Baskets of glass slides sink through a shaft; you design its left wall. Datum: x = 0 mid-basket, y back, z up from the bench.

- Baskets are 39.4 wide, y −12 to 50. Slides stick out behind, to y = 68.5 when home, but may arrive 7 mm proud. The wall must push them home and hold them there, down to the slide at z 235.2 to 236.2. Below that, at z = 235, a carrier plate passes.
- Deck at z = 182, M4 threads at x = −31, y = 0 and 38.
- Two tie rods to the opposite wall, M3, at (y −68, z 340) and (−55.3, 346.4). A flap turns on the first; its top closes at z = 447.
- Fingers hold the basket's front: keep y −30 to −12 free above z = 310.
- Outside, two sensors on M3 screws 19 apart along y, centred on (25, 262) and (32, 437). The first looks through the wall.

Xylene drips; 200 a year.

Wall, foot, slide stop and flap bearing all fit in one sheet, so it is laser-cut and bent from 2 mm stainless 304, which xylene drips don't harm.

The inner face lies at x = −20, 0.3 mm from the basket. A foot is bent outwards onto the deck. From the front edge, at y = −12, an arm runs forward between z = 290 and 308, under the fingers, and rises only ahead of them to the two tie rods. The fillet between arm and front edge is only 2 mm, so it ends at z = 310. One of 6 mm, as in the arm's next corner, would fill this one up to z = 314, and at z = 310 it would stand 1.5 mm into the fingers' room.

At the rear the sheet turns behind the slides, its inner face at y = 69. That leaves the longest slide 0.5 mm. Its top, 34 mm long, leans back by 12°, which opens the mouth by 34 × sin 12° = 7 mm and guides proud slides in. A tongue, 22 wide, reaches down to z = 235.6: it still catches the last waiting slide and clears the carrier plate by 0.6.

The sensors sit on pressed-in M3 nuts in 4.2 mm holes, and the lower one looks through a 7 mm hole.

The part in CadQuery (millimetres):

```python
"""Left shaft wall."""

import math
import cadquery as cq

FLAP_T = 3
FLAP_PROFILE = [(-76, 325), (-82, 371), (-31, 450), (70, 450)]
FLAP_PIVOT = (-68, 340)
FLAP_OPEN = 70
FLAP_SENSOR_AT = (32, 437)
TIE_D, HEEL, HINGE_BACK = 6, 11, 6  # tie rods of the basket shaft, on which the flap turns and stops
DECK_Z = (174, 182)
DECK = DECK_Z[1]
BASKET_Y = (-12, 50)
BASKET_RAILS = [(-12, -3), (21, 29), (41, 50)]
SHAFT_X, SHAFT_T, SHAFT_FOOT_X, SHAFT_FOOT_YS = 20, 2, 31, (0, 38)  # basket shaft
SHAFT_Y, SHAFT_ARM_Z, SHAFT_ARM_Y = BASKET_Y, (290, 308), (-47, -32)  # the arm passes under the fingers that hold the basket's front
RETAINER_Y, RETAINER_Z, RETAINER_HALF, RETAINER_RAMP = 69, (244, 410), 11, (12, 34)  # its ramp pushes proud slides home
SENSOR_AT = (sum(BASKET_RAILS[1]) / 2, 262)
SENSOR_EYE = 7
BARRIER_HOLES = 19
CARRIAGE_Z = (190, 230)
CARRIER_T = 5
CLEARANCE = {2: 2.4, 3: 3.4, 4: 4.5, 5: 5.5}
CLINCH = {3: (4.2, 6.3, 1.5), 4: (5.4, 7.9, 2)}  # hole, head and height of a clinch nut


def sin(degrees):
    return math.sin(math.radians(degrees))


def cos(degrees):
    return math.cos(math.radians(degrees))


def about(middle, width):
    return middle - width / 2, middle + width / 2


def round_edge(body, point, radius):
    """Fillets the edge whose middle is at the point."""
    return body.edges(cq.selectors.NearestToPointSelector(point)).fillet(radius)


# direction of the flap's foot in the YZ plane, with the flap open
FLAP_FOOT_WAY = FLAP_OPEN + math.degrees(
    math.atan2(FLAP_PROFILE[1][1] - FLAP_PROFILE[0][1], FLAP_PROFILE[1][0] - FLAP_PROFILE[0][0])
)
FLAP_STOP = (
    FLAP_PIVOT[0] + (HINGE_BACK + TIE_D / 2) * sin(FLAP_FOOT_WAY) - HEEL * cos(FLAP_FOOT_WAY),
    FLAP_PIVOT[1] - (HINGE_BACK + TIE_D / 2) * cos(FLAP_FOOT_WAY) - HEEL * sin(FLAP_FOOT_WAY),
)
SENSOR_SCREWS = [(y, z) for middle, z in (SENSOR_AT, FLAP_SENSOR_AT) for y in about(middle, BARRIER_HOLES)]


def make_web():
    """The flat wall with an arm for the flap."""
    (front, rear), (under, over), (knee, elbow) = SHAFT_Y, SHAFT_ARM_Z, SHAFT_ARM_Y
    low, top, head, nose, lean = DECK + 2 * SHAFT_T, FLAP_PROFILE[3][1] - FLAP_T, (FLAP_PIVOT[1] - 6, FLAP_PIVOT[1] + 12), FLAP_PIVOT[0] - 6, 5
    corners = [(front, low), (rear, low), (rear, top), (front, top), (front, over), (elbow, over), (elbow - 2 * lean, head[1]),
               (nose + 12, head[1]), (nose, head[1] - 9), (nose, head[0]), (knee - lean, head[0]), (knee, under), (front, under)]
    radii = [0, 0, 3, 3, 2, 6, 6, 6, 3, 5.5, 3, 8, 6]  # the fillet of 2 ends under the fingers

    face = cq.Workplane("YZ", origin=(-SHAFT_X - SHAFT_T, 0, 0))
    web = face.polyline(corners).close().extrude(SHAFT_T)
    for (y, z), radius in zip(corners, radii):
        if radius:
            web = round_edge(web, (-SHAFT_X - SHAFT_T / 2, y, z), radius)

    for d, points in [
        (CLEARANCE[3], [FLAP_PIVOT, FLAP_STOP]),
        (SENSOR_EYE, [SENSOR_AT]),
        (CLINCH[3][0], SENSOR_SCREWS),
    ]:
        web = web.cut(face.pushPoints(points).circle(d / 2).extrude(SHAFT_T))
    return web


def make_foot():
    """The foot on the deck, with a leg that runs up into the web."""
    front, rear = SHAFT_Y[0] + 4, SHAFT_Y[1] - 5
    inner, outer, tip = -SHAFT_X, -SHAFT_X - SHAFT_T, -SHAFT_FOOT_X - 2 * SHAFT_T - 2
    leg = DECK + 4 * SHAFT_T
    foot = (
        cq.Workplane("XZ", origin=(0, rear, 0))
        .polyline([(inner, leg), (inner, DECK), (tip, DECK), (tip, DECK + SHAFT_T), (outer, DECK + SHAFT_T), (outer, leg)])
        .close()
        .extrude(rear - front)
    )
    middle = (front + rear) / 2
    foot = round_edge(foot, (inner, middle, DECK), 2 * SHAFT_T)
    foot = round_edge(foot, (outer, middle, DECK + SHAFT_T), SHAFT_T)
    foot = foot.faces("<X").edges("|Z").fillet(3)
    return foot.cut(
        cq.Workplane("XY", origin=(0, 0, DECK))
        .pushPoints([(-SHAFT_FOOT_X, y) for y in SHAFT_FOOT_YS])
        .circle(CLEARANCE[4] / 2)
        .extrude(SHAFT_T)
    )


def make_retainer():
    """The back, with a tongue at its lower end and a ramp at its upper end."""
    (low, high), (angle, length) = RETAINER_Z, RETAINER_RAMP
    inner, outer, back = -SHAFT_X, -SHAFT_X - SHAFT_T, RETAINER_Y + SHAFT_T
    side = (
        cq.Workplane("XY", origin=(0, 0, low))
        .polyline([(outer, SHAFT_Y[1]), (outer, back), (-RETAINER_HALF, back),
                   (-RETAINER_HALF, RETAINER_Y), (inner, RETAINER_Y), (inner, SHAFT_Y[1])])
        .close()
        .extrude(high - low)
    )
    middle = (low + high) / 2
    side = round_edge(side, (outer, back, middle), 2 * SHAFT_T)
    side = round_edge(side, (inner, RETAINER_Y, middle), SHAFT_T)

    tongue = CARRIAGE_Z[1] + CARRIER_T + 0.6
    plate = (
        cq.Workplane("XY")
        .box(2 * RETAINER_HALF, SHAFT_T, high - tongue, centered=False)
        .translate((-RETAINER_HALF, RETAINER_Y, tongue))
        .faces("<Z").edges("|Y").fillet(2)
    )

    # section of the ramp, drawn from the axis of its bend
    r, R = SHAFT_T, 2 * SHAFT_T
    ramp = (
        cq.Workplane("YZ", origin=(-RETAINER_HALF, back + r, high))
        .moveTo(-r, 0)
        .threePointArc((-r * cos(angle / 2), r * sin(angle / 2)), (-r * cos(angle), r * sin(angle)))
        .line(length * sin(angle), length * cos(angle))
        .line(-SHAFT_T * cos(angle), SHAFT_T * sin(angle))
        .line(-length * sin(angle), -length * cos(angle))
        .threePointArc((-R * cos(angle / 2), R * sin(angle / 2)), (-R, 0))
        .close()
        .extrude(2 * RETAINER_HALF)
        .faces(">Z").edges("not |X").fillet(3)
    )
    return side.union(plate).union(ramp)


def make_left_shaft_wall():
    """Its back pushes the slides home and keeps them so, down to the one above the slide in work."""
    return make_web().union(make_foot()).union(make_retainer())


result = make_left_shaft_wall()
```
